We need the housing that joins a welding robot's cable duct to its rear connector plate, sealed to IP54 in a dusty shop with weld spatter, 400 a year. Taking the centre of the duct's mouth as datum, the duct's face is 330 wide and 136 high with M6 threads at x ±148, z ±51; the plate is 370 wide, reaches from z −78 to +88, and has 4.5 mm holes at x ±173, z +76 and −66, and at x 0, z +79 and −69. Fittings reach 22 mm behind the plate and their cables must bend into the duct, plugs are pushed and pulled by hand, and the floor lies at z −90.

The box has to widen from the duct to a larger plate, seal at both ends and leave room for cables to turn. A sand casting in A356 does this in one piece with no welds to leak, and only the two joint faces need milling. Liquid gasket seals both joints.

The outside follows the plate, 370 × 166, which keeps it 12 mm off the floor. It is 48 deep: an 8 mm floor and 40 mm of room, so the fittings end 18 mm short of the floor. A 270 × 120 opening leads into the duct. The side walls are 5 mm.

Four M6 screws go through the floor from inside, on shallow spot faces that leave 7 mm under the heads. They are reached before the plate goes on. Six 17 mm bosses run the full depth along the walls and take the plate's M4 screws in blind threads, so none of the plate's screw holes opens into the box.

CAD program (CadQuery, mm):

```python
"""Connector box. z = 0 is the floor and y = 0 the robot's first axis; the centre of the duct's mouth lies at (0, 268, 90), and the plate toward +y."""

from math import radians, tan
import cadquery as cq

PITCH = {3: 0.5, 4: 0.7, 5: 0.8, 6: 1.0, 8: 1.25, 10: 1.5, 12: 1.75}
CLEAR = {3: 3.4, 4: 4.5, 5: 5.5, 6: 6.6, 8: 9, 10: 11, 12: 13.5}


def corners(a, b):
    return [(a, b), (-a, b), (-a, -b), (a, -b)]


DUCT_END = 268
DUCT_BOTTOM = 22
DUCT_TOP = 158
DUCT_MID = (DUCT_BOTTOM + DUCT_TOP) / 2
BOX_HALF, BOX_END, BOX_BOTTOM, BOX_TOP, BOX_WALL = 185, 316, 12, 178, 5
BOX_MID = (BOX_BOTTOM + BOX_TOP) / 2
DUCT_SCREWS = corners(148, 51)  # about the duct's centre
PANEL_SCREWS = corners(173, 71) + [(0, 74), (0, -74)]  # about the box's centre


def at_y(y, z):
    """Points on it are (x, z), counted from height z."""
    return cq.Workplane("XZ", origin=(0, y, z))


def block(y, z, width, height, length, r):
    """A block that runs from y toward +y, with its long edges rounded."""
    return at_y(y, z).rect(width, height).extrude(-length).edges("|Y").fillet(r)


def tapped(d, depth):
    """A blind tapped hole that starts at the origin and goes along -y."""
    core = d - PITCH[d]
    drill_depth = depth + 3 * PITCH[d]
    return (
        cq.Workplane("XY")
        .polyline([
            (0, 0),
            (d / 2, 0),
            (d / 2, -depth),
            (core / 2, -depth),
            (core / 2, -drill_depth),
            (0, -drill_depth - core / 2 * tan(radians(20))),
        ])
        .close()
        .revolve(360, (0, 0, 0), (0, 1, 0))
    )


def box_casting():
    width, height = 2 * BOX_HALF, BOX_TOP - BOX_BOTTOM
    shell = block(DUCT_END, BOX_MID, width, height, BOX_END - DUCT_END, 9).faces("<Y").edges().fillet(5)
    cavity = block(DUCT_END + 8, BOX_MID, width - 2 * BOX_WALL, height - 2 * BOX_WALL, 60, 5)
    mouth = block(DUCT_END - 1, DUCT_MID, 2 * 135, DUCT_TOP - DUCT_BOTTOM - 2 * 8, 12, 10)
    bosses = at_y(DUCT_END + 7, BOX_MID).pushPoints(PANEL_SCREWS).circle(17 / 2).extrude(-(BOX_END - DUCT_END - 7))
    return shell.cut(cavity).cut(mouth).union(bosses)


box_floor = cq.Workplane(cq.Plane(origin=(0, DUCT_END + 8, DUCT_MID), xDir=(1, 0, 0), normal=(0, 1, 0)))
result = box_casting().copyWorkplane(box_floor).pushPoints(DUCT_SCREWS).cboreHole(CLEAR[6], 13, 1)

panel_hole = tapped(4, 9)
for x, z in PANEL_SCREWS:
    result = result.cut(panel_hole.translate((x, BOX_END, BOX_MID + z)))
```
